On a robot arm that swings beside people, a 78 mm round opening in a cast link gives access to screws and a cable, and needs a lid. The link's outer face there is flat and 119 mm in diameter, centred on the opening, with metal at least 7 mm deep out to 104 mm diameter; nothing inside stands above the face. The lid meets bumps, massage oil and wiping, comes off for service with hand tools, and is needed 200 times a year.

The lid carries no load; it has to be smooth to touch and cheap without a tool. At 200 a year I print it in PA12 powder and paint it.

It is a disc of 118 mm, half a millimetre inside the link's edge all round, so a slight offset doesn't show as an overhang. It is 6 mm thick with a 4 mm rounding on the outer edge, since it may brush a person.

The underside is hollowed to 82 mm diameter, leaving a 2.5 mm skin. That saves powder and keeps the full thickness only where the lid bears.

Two M3 screws on a 94 mm circle land in the link's solid metal. Their counterbores are 7 mm wide and 3.5 mm deep, so the 3 mm heads sit below the surface. Two plain 3.2 mm holes lie on the same circle, at right angles to the screws.

The model, in build123d:

```python
"""Shoulder cover."""

import math
from collections import namedtuple
from dataclasses import dataclass
from functools import cache
from build123d import *

CLEAR = {2: 2.2, 2.5: 2.9, 3: 3.4, 4: 4.5, 5: 5.5, 6: 6.6, 8: 9}
FLANGE = 3  # of bearing plate and motor case
LIP = 1.5  # behind a bearing
WAVE_SPRING = 1
BOARD = 1.6
ENCODER_ROOM = 7  # between brake and board
BOARD_POST = 4.2
BRIDGE_H = 12
RATIO, EFFICIENCY = 100, 0.75
TRUNK = 4.5


@dataclass(frozen=True)
class Drive:
    """One size of cartridge. Its z is the joint's axis, with 0 at the gear's face and the output toward +z."""

    name: str
    size: int  # of the strain-wave gear
    gear_d: float
    gear_l: float
    race_l: float  # crossed roller bearing
    flex_d: float
    cam_l: float  # wave generator
    bolts: tuple  # gear to housing: circle, count, thread, length, recess of the heads
    seat_l: float  # the housing's tapped flange
    output_d: float
    pilot_d: float
    output_bolts: tuple  # circle, count, thread
    dowel: float
    bearing: tuple  # number, bore, outside, width, rim of the inner ring, bore of the outer ring
    shaft_bore: float
    rotor: tuple  # bore, outside, length
    stator: tuple  # outside, length
    case_d: float
    skirt_bore: float
    brake: tuple  # outside, length, screw circle, screw length
    post_circle: float
    screw: float  # of brake, board and cap
    tube: tuple  # outside, bore
    tube_bearing: tuple
    motor: tuple  # watts, continuous N m
    gear_limits: tuple  # N m: for the average torque, for repeated peaks
    holding: float  # N m of the brake
    bus: float  # diameter of the cable in its tube
    socket_circle: float  # on the board

    @property
    def rated(self):
        """What motor and gear keep up at the joint."""
        return min(int(self.motor[1] * RATIO * EFFICIENCY), self.gear_limits[0])

    @property
    def relief(self):
        """Width of the two slots across the skirt."""
        return round(self.post_circle / math.sqrt(2) - 2 * BOARD_POST)

    @property
    def seat(self):
        return -self.gear_l - 2 * FLANGE

    @property
    def front_bearing(self):
        return -self.gear_l - LIP - self.bearing[3]

    @property
    def stator_end(self):
        return self.front_bearing - 1 - self.stator[1]

    @property
    def rear_bearing(self):
        return self.stator_end - 1 - self.bearing[3]

    @property
    def brake_face(self):
        return self.rear_bearing - WAVE_SPRING - LIP

    @property
    def brake_end(self):
        return self.brake_face - self.brake[1]

    @property
    def board_face(self):
        return self.brake_end - ENCODER_ROOM

    @property
    def board_top(self):
        return self.board_face - BOARD

    @property
    def tube_end(self):
        return self.board_top - BRIDGE_H

    @property
    def bush_d(self):
        return self.tube[1] + 2

    @property
    def bend(self):
        """The radius that the saddle gives the bus."""
        return math.ceil(3 * self.bus)


LARGE = Drive("Large", 32, 112, 34, 17, 80, 11, (102, 8, 4, 45, 4.5), 12, 80, 36, (60, 8, 6), 5, (6805, 25, 37, 7, 28.8, 33.2), 20, (29, 53, 28), (85, 38), 93, 78, (72, 16, 62, 20), 86, 3, (18, 14), (6803, 17, 26, 5, 19.9, 23.1), (400, 1.9), (151, 233), 2, TRUNK, 80)
CAP_WALL = 2.5
Hub = namedtuple("Hub", "drive along side width floor bolt boss opening cover screws")
SHOULDER_HUB = Hub(LARGE, 0, 82, 62, 8, 25, 116, 78, 118, 94)
COVER_T, COVER_EDGE = 6, 4


def rod(d, z0, z1, at=Plane.XY):
    return Solid.make_cylinder(d / 2, abs(z1 - z0), at.offset(min(z0, z1)))


def disc(d, z0, z1, mode=Mode.ADD):
    add(rod(d, z0, z1), mode=mode)


@cache
def make_cover(h):
    """The flat purple cover over a link's output screws."""
    with BuildPart() as part:
        disc(h.cover, 0, COVER_T)
        fillet(part.edges().sort_by(Axis.Z)[-1], COVER_EDGE)
        disc(h.screws - 12, 0, COVER_T - CAP_WALL, Mode.SUBTRACT)
        with Locations(Plane.XY.offset(COVER_T)), PolarLocations(h.screws / 2, 2, 90):
            CounterBoreHole(CLEAR[3] / 2, 3.5, 3.5)
        with PolarLocations(h.screws / 2, 2):
            Hole(1.6)
    return part.part


result = make_cover(SHOULDER_HUB)
```
